- Closes the top and rear of a shielded patch panel's tray. An installer removes it with a screwdriver while 24 cables stay tied.
- Datum: bottom front edge of the panel's face, at mid-width; y rearward, z up.
- Tray side walls: tops at z 40.75, outer faces at x ±218.1, y 4.5 to 94.
- Tray lip: top at z 40.15 back to y 15, then sloping down.
- Faceplate: flange underside z 42.15, ending at y 20, as do its side tabs.
- Shelf at z 17: cables up to 8.5 mm across at 16.1 mm pitch in three groups of eight, 137 mm apart; pips between them reach back to y 96 at z 17.8. A 3.6 mm earth lead leaves at x -203.
- Lugs: rear face y 96, M3 nuts at x ±209.7, z 9.
- Cable ties lie round the shelf's fingers, between y 107.5 and the fingers' wider heads at y 114.
- Screens to 500 MHz: no seam open for over 60 mm.
- 20,000 a year.

This piece carries no load beyond handling, so 0.8 mm galvanised steel is enough. A progressive die pierces and forms it, and a brake makes the three folds.

The front edge starts at y 12 and tucks 8 mm under the flange. Drawn back 9 mm it is free, with the rear wall at 105.8 mm, 1.7 mm short of the ties; then it tips up. The cable notches, 11 mm wide and reaching 10 mm above the shelf, are open below and lift off the cables. The outermost are 18 mm wide, which lets the earth lead out.

Along the front, seven tongues 4 mm wide at 64 mm pitch reach down 1 mm, leaving 60 mm between them. The lip lies 0.6 mm down, so it bends each back by 0.4 mm, with about 4 N. Tongues that only just touched would leave the front seam open far beyond 60 mm over a lip 0.1 mm low. Dimples midway between them bear up under the flange and back the tongues. The skirts clear the tray's walls by 0.8 mm, and two dimples a side, 1.3 mm high, bridge that gap and spring the skirts out by 0.5 mm. Closing the side folds to 89° would bring lower dimples as far in, but leave the skirts' feet only 0.1 mm outside the walls as the cover goes on.

The rear fold stays square: the lugs stop its wall below the teeth, so closing it would only move the cover back. Instead the teeth between the notches end at z 17.4, 0.4 mm above the shelf. The pips widen downwards at 45° and at that height reach back to y 96.4, 0.4 mm behind the wall's front face, so the screws draw the teeth against them. Teeth that ended at z 17.8 would only just touch. The pips' slopes also push the cover up, so the installer holds it down until the screws are tight.

CAD program (FreeCAD, mm):

```python
"""Cover."""

import math

import FreeCAD as App
import Part
from FreeCAD import Vector

PANEL_H = 43.65
FACE_T, BEND_R = 1.5, 1.2
FLANGE_D, BODY_W = 20, 440
PAD_H = 0.4
PAD_X = BODY_W / 2 - PAD_H
BANK_PITCH, PORT_PITCH, PORTS = 137, 16.1, 8
BANKS = [-BANK_PITCH, 0, BANK_PITCH]
BANK_PORTS = [(i - (PORTS - 1) / 2) * PORT_PITCH for i in range(PORTS)]
PORT_XS = [bank + x for bank in BANKS for x in BANK_PORTS]
TRAY_T = 1.2
SHELF_Z = 17
TRAY_HALF = PAD_X - FACE_T - TRAY_T - BEND_R  # to where the side walls' bends begin
LIP_TOP = 40.15
WALL_TOP = 40.75
LUG_W = 12
LUG_Y = 96
LUG_FOOT = 3
LUG_SCREW_Z = 9
LUG_X = TRAY_HALF - LUG_W / 2
COVER_T = 0.8
COVER_FRONT = 12
COVER_PLAY = 0.8
COVER_HOLE = 4.2
CORNER_R = 2
COVER_TOP = WALL_TOP + COVER_T
NOTCH_W, NOTCH_H, NOTCH_R, LEAD_ROOM, TOOTH_Z, TOOTH_R = 11, 10, 4, 7, SHELF_Z + 0.4, 1.5  # cable entries, and teeth that press on the shelf's pips
NOTCHES = [(x, NOTCH_W) for x in PORT_XS[:-1] if x > 0] + [(PORT_XS[-1] + LEAD_ROOM / 2, NOTCH_W + LEAD_ROOM)]  # one half; the outermost has room for the earth lead
TONGUE_W, TONGUE_L, TONGUE_SLIT, TONGUE_PITCH, DIMPLE_D = 4, 22, 1, 64, 2
TONGUE_XS = [i * TONGUE_PITCH for i in range(-3, 4)]
TONGUE_TIP = LIP_TOP - 0.4  # underside of a free tongue's tip, which the lip bends back up
TOP_DIMPLES, TOP_DIMPLE_H = [(x + TONGUE_PITCH / 2, 16) for x in TONGUE_XS[:-1]], PANEL_H - FACE_T - COVER_TOP  # they bear under the flange
SKIRT_DIMPLE_YS = (40, 82)
SKIRT_DIMPLE_Z = 12
SKIRT_DIMPLE_H = COVER_PLAY + 0.5  # the tray's walls spring the skirts out
WALL_MID = TRAY_HALF + BEND_R + TRAY_T / 2
COVER_MID, SKIRT_MID = COVER_TOP - COVER_T / 2, PAD_X - FACE_T + COVER_PLAY + COVER_T / 2
COVER_HALF, SKIRT_YS = WALL_MID, (FLANGE_D + 1.2, LUG_Y - 2 * COVER_T)


def bent(origin, out, start, end):
    """Section of the sheet from start along the top, bent down at end to the foot, with an inside radius of its thickness."""
    bend, spring = end - 2 * COVER_T, COVER_TOP - 2 * COVER_T

    def at(distance, z):
        return origin + out * distance + Vector(0, 0, z)

    def mid_bend(radius):
        return at(bend + radius * math.sqrt(0.5), spring + radius * math.sqrt(0.5))

    outline = [
        Part.LineSegment(at(start, COVER_TOP), at(bend, COVER_TOP)),
        Part.Arc(at(bend, COVER_TOP), mid_bend(2 * COVER_T), at(end, spring)),
        Part.LineSegment(at(end, spring), at(end, LUG_FOOT)),
        Part.LineSegment(at(end, LUG_FOOT), at(end - COVER_T, LUG_FOOT)),
        Part.LineSegment(at(end - COVER_T, LUG_FOOT), at(end - COVER_T, spring)),
        Part.Arc(at(end - COVER_T, spring), mid_bend(COVER_T), at(bend, WALL_TOP)),
        Part.LineSegment(at(bend, WALL_TOP), at(start, WALL_TOP)),
        Part.LineSegment(at(start, WALL_TOP), at(start, COVER_TOP)),
    ]
    return Part.Face(Part.Wire([part.toShape() for part in outline]))


def emboss(body, places, rise, d, h, t):
    """Round bosses on the body, whose sheet is t thick; each place lies on the face that they rise from."""
    bosses = [Part.makeCone(d / 2 + h, d / 2, h, foot, rise) for foot in places]
    hollows = [Part.makeCone(d / 2 + h, d / 2, h, foot - rise * t, rise) for foot in places]
    return body.multiFuse(bosses).cut(hollows)


def short_edges(shape, z):
    """Edges across the sheet's thickness at height z."""
    return [edge for edge in shape.Edges if edge.Length < 2 * COVER_T and abs(edge.CenterOfMass.z - z) < 0.01]


# top and back, then the side skirts
cover = bent(Vector(-COVER_HALF, 0, 0), Vector(0, 1, 0), COVER_FRONT, LUG_Y + COVER_T).extrude(Vector(2 * COVER_HALF, 0, 0))
skirt = bent(Vector(0, SKIRT_YS[0], 0), Vector(1, 0, 0), 0, SKIRT_MID + COVER_T / 2).extrude(Vector(0, SKIRT_YS[1] - SKIRT_YS[0], 0))
cover = cover.multiFuse([skirt, skirt.mirror(Vector(0, 0, 0), Vector(1, 0, 0))]).removeSplitter()
front_corners = [edge for edge in short_edges(cover, COVER_MID) if abs(edge.CenterOfMass.y - COVER_FRONT) < 0.01]
cover = cover.makeFillet(CORNER_R, front_corners + short_edges(cover, LUG_FOOT))

# cable entries and screw holes in the back
half = NOTCHES[-1][0]
openings = [Part.makeBox(2 * half, COVER_T, TOOTH_Z, Vector(-half, LUG_Y, 0))]
notch_top = SHELF_Z + NOTCH_H
for x, w in NOTCHES:
    notch = Part.makeBox(w, COVER_T, notch_top, Vector(-w / 2, LUG_Y, 0))
    notch = notch.makeFillet(NOTCH_R, short_edges(notch, notch_top))
    openings += [notch.translated(Vector(-x, 0, 0)), notch.translated(Vector(x, 0, 0))]
for x in (-LUG_X, LUG_X):
    openings.append(Part.makeCylinder(COVER_HOLE / 2, COVER_T, Vector(x, LUG_Y, LUG_SCREW_Z), Vector(0, 1, 0)))
cover = cover.cut(openings).removeSplitter()
cover = cover.makeFillet(TOOTH_R, short_edges(cover, TOOTH_Z))

# spring tongues along the front
slot_w = TONGUE_W + 2 * TONGUE_SLIT
slots = [
    Part.makeBox(slot_w, TONGUE_L + TONGUE_SLIT, COVER_T, Vector(x - slot_w / 2, COVER_FRONT, WALL_TOP))
    for x in TONGUE_XS
]
cover = cover.cut(slots)

slope = math.atan2(COVER_MID - (TONGUE_TIP + COVER_T / 2), TONGUE_L)
tip = Vector(-TONGUE_W / 2, COVER_FRONT, TONGUE_TIP + COVER_T / 2)
root = COVER_FRONT + TONGUE_L + TONGUE_SLIT
bend = Vector(-TONGUE_W / 2, COVER_FRONT + TONGUE_L + 1.5 * COVER_T * math.tan(slope / 2), COVER_TOP - 2 * COVER_T)  # centre of the bend


def square_to_tongue(point, distance, angle=slope):
    """The point moved up by a distance, square to the tongue's slope."""
    return point + Vector(0, -math.sin(angle), math.cos(angle)) * distance


tip_under, tip_top = square_to_tongue(tip, -COVER_T / 2), square_to_tongue(tip, COVER_T / 2)
bend_under, bend_top = square_to_tongue(bend, COVER_T), square_to_tongue(bend, 2 * COVER_T)
flat_under, flat_top = Vector(bend.x, bend.y, WALL_TOP), Vector(bend.x, bend.y, COVER_TOP)
root_under, root_top = Vector(bend.x, root, WALL_TOP), Vector(bend.x, root, COVER_TOP)
outline = [
    Part.LineSegment(tip_under, tip_top),
    Part.LineSegment(tip_top, bend_top),
    Part.Arc(bend_top, square_to_tongue(bend, 2 * COVER_T, slope / 2), flat_top),
    Part.LineSegment(flat_top, root_top),
    Part.LineSegment(root_top, root_under),
    Part.LineSegment(root_under, flat_under),
    Part.Arc(flat_under, square_to_tongue(bend, COVER_T, slope / 2), bend_under),
    Part.LineSegment(bend_under, tip_under),
]
tongue = Part.Face(Part.Wire([part.toShape() for part in outline])).extrude(Vector(TONGUE_W, 0, 0))
cover = cover.multiFuse([tongue.translated(Vector(x, 0, 0)) for x in TONGUE_XS])

# dimples
cover = emboss(cover, [Vector(x, y, COVER_TOP) for x, y in TOP_DIMPLES], Vector(0, 0, 1), DIMPLE_D, TOP_DIMPLE_H, COVER_T)
for side in (-1, 1):
    places = [Vector(side * (SKIRT_MID - COVER_T / 2), y, SKIRT_DIMPLE_Z) for y in SKIRT_DIMPLE_YS]
    cover = emboss(cover, places, Vector(-side, 0, 0), DIMPLE_D, SKIRT_DIMPLE_H, COVER_T)

result = cover.removeSplitter()
Part.show(result)
```
